- Takes the belt drive at a robot's elbow and turns the gear's input shaft.
- Datum: the outer face of the shaft's 6002 bearing; outward is positive, mm.
- Shaft: Ø14, ending at 19, with a 5 mm wide key from 1.5 to 13.5 that stands 2 proud. The part must also bear on the bearing's inner ring, which is 20.4 across; the still seal round it lies 0.3 deeper.
- Bearing retainer: a still plate, bore 28, 1.2 thick. Three screw heads on Ø40, 5.7 across, reach out to 2.9.
- Belt: HTD 5M, 10 wide, running from 8.5 to 18.5. The motor's pulley has 30 teeth and a flange on each side; the ratio is 1:1.
- The belt is endless. It is looped round the motor's pulley first and then slid over this one from outside.
- A cover's inside lies 21 out.
- 1.4 N m at peak, 5,000 rpm.
- 300 a year.

The ratio fixes 30 teeth of 5 mm pitch, or 46.6 mm over the tips. The belt's teeth pull with only about 1.4 / 0.024 = 58 N, so 6061 is strong enough, and it keeps the inertia low at 5,000 rpm. The blank is turned, the teeth are milled and the surface is anodised against wear.

The outer end has no flange. The belt must slide on from there, and the motor's two flanges already guide it. One Ø53 flange on the inner side stops it from walking toward the bearing. The open end also lets a Ø3 end mill in along the axis, to cut the grooves right up to the flange; a hob or disc cutter would run into it.

A Ø22 step, 1.8 mm long, passes through the retainer and bears on the inner ring. The Ø32 hub begins there, 0.6 mm clear of the retainer, and turns inside the circle of screw heads. The first 0.5 mm of the step is turned down to Ø20, because the bearing is sealed: at Ø22 the end would overhang the inner ring by 0.8 mm all round and turn only 0.3 mm off the seal. The Ø20 end stays within the ring's 20.4 mm, and the Ø22 behind it turns 0.8 mm off the seal.

The key carries the torque. An M3 set screw in the hub, 4.2 mm out, presses on the key and holds the pulley in place. It needs no room beyond the shaft's end.

The model, in CadQuery:

```python
"""J3 input pulley."""

import math
import cadquery as cq

KEY = 5
KEYWAY = 2.3
GROOVE_FLARE = 8

# HTD5 belt drive
pitch = 5
teeth = 30
line = 0.57  # from the pulley's rim to the belt's cords
groove = 3.1  # diameter of a groove's round root
depth = 2.2
tip = 0.5  # radius on a tooth's corners
width = 10  # of the belt
flange = 53
hub_length = 6.5  # length of the pulley before its flange
rim = 1.5  # thickness of a flange

r = (pitch * teeth / math.pi - 2 * line) / 2
teeth_from = hub_length + rim
teeth_to = teeth_from + width + 1

bore = 14
step = 22
hub = 32
clear = 1.8
land = (20, 0.5)  # diameter, length: narrows the step's end, to clear a seal
screw = 4.2  # where the set screw sits along the pulley
c = 0.3  # chamfers

# The turned section, with the chamfers drawn out
section = [
    (bore / 2, c),
    (bore / 2 + c, 0),
    (land[0] / 2, 0),
    (land[0] / 2, land[1]),
    (step / 2, land[1]),
    (step / 2, clear),
    (hub / 2 - c, clear),
    (hub / 2, clear + c),
    (hub / 2, hub_length),
    (flange / 2 - c, hub_length),
    (flange / 2, hub_length + c),
    (flange / 2, teeth_from - c),
    (flange / 2 - c, teeth_from),
    (r, teeth_from),
    (r, teeth_to),
    (bore / 2 + c, teeth_to),
    (bore / 2, teeth_to - c),
]
pulley = cq.Workplane("XZ").polyline(section).close().revolve(360, (0, 0, 0), (0, 1, 0))

# One groove, on +x: a round root, flared flanks and rounded tips that run out past the rim
flare = math.radians(GROOVE_FLARE)
apex = r - depth + groove / 2 * (1 - 1 / math.sin(flare))
half = (r - apex) * math.tan(flare)
u, wide = math.sqrt(r * r - half * half) - 0.1 * tip, half + 1.2 * tip
side = [(u, (u - apex) * math.tan(flare)), (u + 0.15 * tip, wide), (r + 2, wide)]
gap = (
    cq.Sketch()
    .polygon([(apex, 0), *[(a, -b) for a, b in side], *side[::-1], (apex, 0)])
    .vertices(">>X[1]")
    .fillet(tip)
    .reset()
    .vertices("<X")
    .fillet(groove / 2)
    .reset()
)
cutter = (
    cq.Workplane("XY", origin=(0, 0, teeth_from))
    .placeSketch(gap)
    .extrude(teeth_to - teeth_from)
    .val()
)
grooves = cq.Workplane("XY").polarArray(0, 0, 360, teeth).eachpoint(lambda loc: cutter.moved(loc))
pulley = pulley.cut(grooves)

keyway = cq.Workplane("XY").box(bore / 2 + KEYWAY, KEY, teeth_to, centered=(False, True, False))
set_screw = cq.Workplane("YZ").center(0, screw).circle(3 / 2).extrude(hub / 2 + 1)

result = pulley.cut(keyway).cut(set_screw)
```
